- Needed: 1,200,000 a year, twelve to a switch.
- The part draws in and divides the arc when a 63 A, 220 V contact opens. Three stand one behind another, 2.7 mm between centres, in front of each fixed contact.
- Datum: height above the blade's shaft, and the middle of the blade's thickness.
- Blade: 2.5 mm thick. It swings through the row, and its tip reaches 24.1 mm.
- Fixed contact: starts at 16.5 mm.
- Side cheeks: inner faces 9 mm apart, 1.2 mm thick, from 22 to 31 mm high. Each has open slots 1.15 mm wide and 3.8 mm high, centred at 26.5 mm. The plate must hold in them without further parts.
- Gas has to pass upward between the plates.

An arc is pulled toward magnetic steel, so the plate is low-carbon steel, blanked 1 mm thick. That fits the 1.15 mm slots and leaves 1.7 mm between plates for gas. A thin nickel plating keeps off rust.

- Two legs flank the blade from 16.5 mm up, level with the foot of the contact, so the arc is drawn up from where it starts.
- The notch between them is 4.8 mm wide, which leaves 1.15 mm to the blade on each side. Above 24.1 mm it closes to a rounded point at about 26.3 mm, clear of the blade's tip.
- The body fills the 9 mm between the cheeks and ends at 29.5 mm.
- A tab on each side is as long as the cheek is thick. Its edges swell to 4.0 mm in the 3.8 mm slot and bite into the plastic, so the chute holds together as a unit.

The part in build123d (millimetres):

```python
"""Splitter."""

from build123d import *

CHUTE_V = 26.5
CHUTE_W = 9
CHEEK_T = 1.2
BARRIER_FOOT = 24.6
SPLITTER_FOOT, SPLITTER_TOP, SPLITTER_T, SPLITTER_TAB, NOTCH = 16.5, 29.5, 1, 4, 4.8


def discs(points, d, mode=Mode.ADD):
    """Sketches a circle at each point."""
    with Locations(*points):
        Circle(d / 2, mode=mode)


def rounded(corners):
    """Sketches a polygon whose corners are (x, y) or (x, y, radius), anticlockwise."""
    with BuildSketch() as shape:
        Polygon(*[c[:2] for c in corners], align=None)
        for x, y, radius in [c for c in corners if len(c) == 3]:
            fillet(shape.vertices().sort_by_distance((x, y, 0))[0], radius)
    add(shape.sketch)


def mirrored(half):
    """A whole outline from its right half, which runs upward."""
    return half + [(-c[0], *c[1:]) for c in reversed(half) if c[0]]


TAB = (CHUTE_V - SPLITTER_TAB / 2, CHUTE_V + SPLITTER_TAB / 2)
BARB = [(0, 0.2), (0.5, 0), (CHEEK_T, 0.2)]  # edge of a tab, which bites into the cheek
SPLITTER = mirrored([(0, CHUTE_V, 0.6), (NOTCH / 2, BARRIER_FOOT - 0.5), (NOTCH / 2, SPLITTER_FOOT, 0.5), (CHUTE_W / 2, SPLITTER_FOOT, 0.5),
                     *[(CHUTE_W / 2 + u, TAB[0] + v) for u, v in BARB], *[(CHUTE_W / 2 + u, TAB[1] - v) for u, v in reversed(BARB)],
                     (CHUTE_W / 2, SPLITTER_TOP, 0.5)])  # its legs flank the blade and draw the arc up
corners = SPLITTER
thickness = SPLITTER_T
holes = ()

with BuildPart() as piece:
    with BuildSketch():
        rounded(corners)
        for x, y, d in holes:
            discs([(x, y)], d, Mode.SUBTRACT)
    extrude(amount=thickness)

result = piece.part
```
